A signal lamp closes the front end of a hollow side bar on a car wash, and this part holds the lamp in the bar. The bar is a 1.5 mm stainless shell with flat sides and round top and bottom, 167 mm wide and 327 mm high inside. The lamp's centre lies 80 mm below the middle of that opening. Its body is 110 mm in diameter and its flange 150 mm, with three screw holes on a 134 mm circle. It weighs 0.3 kg. The cap must come out from the front for service. Detergent spray hits it daily. Plan for 400 a year.

At 400 a year a moulding tool would not pay, so the cap is milled from 12 mm acetal sheet, which stands up to water and detergent and can be tapped. It is not cut by laser: that would taper so thick an edge, and burning acetal gives off formaldehyde with a flame that is hard to see.

The outline follows the shell with 0.8 mm of play all round. The lamp's centre is also the centre of the lower round end, so its flange keeps an even 7.7 mm from the edge. The opening is 111 mm, and three M4 threads take the lamp's screws.

The play is for warmth and water. Acetal grows by about 0.11 mm per metre and degree and the stainless shell by 0.017, so over 327 mm the cap gains 0.03 mm a degree. With a close fit of 0.1 mm all round, some 7 degrees of warming would use up the 0.2 mm in the height, and the cap would jam and not come out for service. Of the 0.8 mm, 30 degrees take 0.46 mm at each end, and the rest is for the water that acetal takes up.

The cap is held through the shell's flat sides by four M4 screws in its edge, 55 mm above and below the middle. This sets the thickness: 12 mm leaves 4 mm of plastic on each side of a thread. The threads are blind and stop well short of the lamp's opening. Tightened, the screws draw the shell's thin sides in across the play; with the screws out, the sides spring back.

The part in CadQuery (millimetres):

```python
"""Lamp cap, drawn lying flat about the middle of the shell's opening: y is up in the bar, and z points out of its front end."""

import math
import cadquery as cq

PITCH = {3: 0.5, 4: 0.7, 5: 0.8, 6: 1, 8: 1.25, 10: 1.5, 12: 1.75, 16: 2}  # coarse threads


def tan(a):
    return math.tan(math.radians(a))


def blind_thread(d, depth):
    """A blind tapped hole, sunk along -x from the origin: the thread, and the core drilled three pitches deeper."""
    core, floor = (d - PITCH[d]) / 2, depth + 3 * PITCH[d]
    return (
        cq.Workplane("XY")
        .polyline([(0, 0), (0, d / 2), (-depth, d / 2), (-depth, core), (-floor, core), (-floor - core / tan(59), 0)])
        .close()
        .revolve(360, (0, 0, 0), (1, 0, 0))
    )


BAR_W = 170
BAR_H = 330
BAR_T = 1.5
CAP_T = 12
LAMP_BODY = 110
LAMP_PCD = 134
CAP_SCREWS = (-55, 55)  # heights on the side bar
LAMP_Z = (BAR_W - BAR_H) / 2

half = BAR_W / 2 - BAR_T - 0.8  # play: acetal grows more than the steel shell in the warm, and takes up water
cap = (
    cq.Workplane("XY")
    .slot2D(BAR_H - BAR_W + 2 * half, 2 * half, 90)
    .center(0, LAMP_Z)
    .circle(LAMP_BODY / 2 + 0.5)
    .polarArray(LAMP_PCD / 2, 30, 360, 3)
    .circle(2)
    .extrude(CAP_T / 2, both=True)
)
for y in CAP_SCREWS:
    screw = blind_thread(4, 12).translate((half, y, 0))
    cap = cap.cut(screw).cut(screw.mirror("YZ"))

result = cap
```
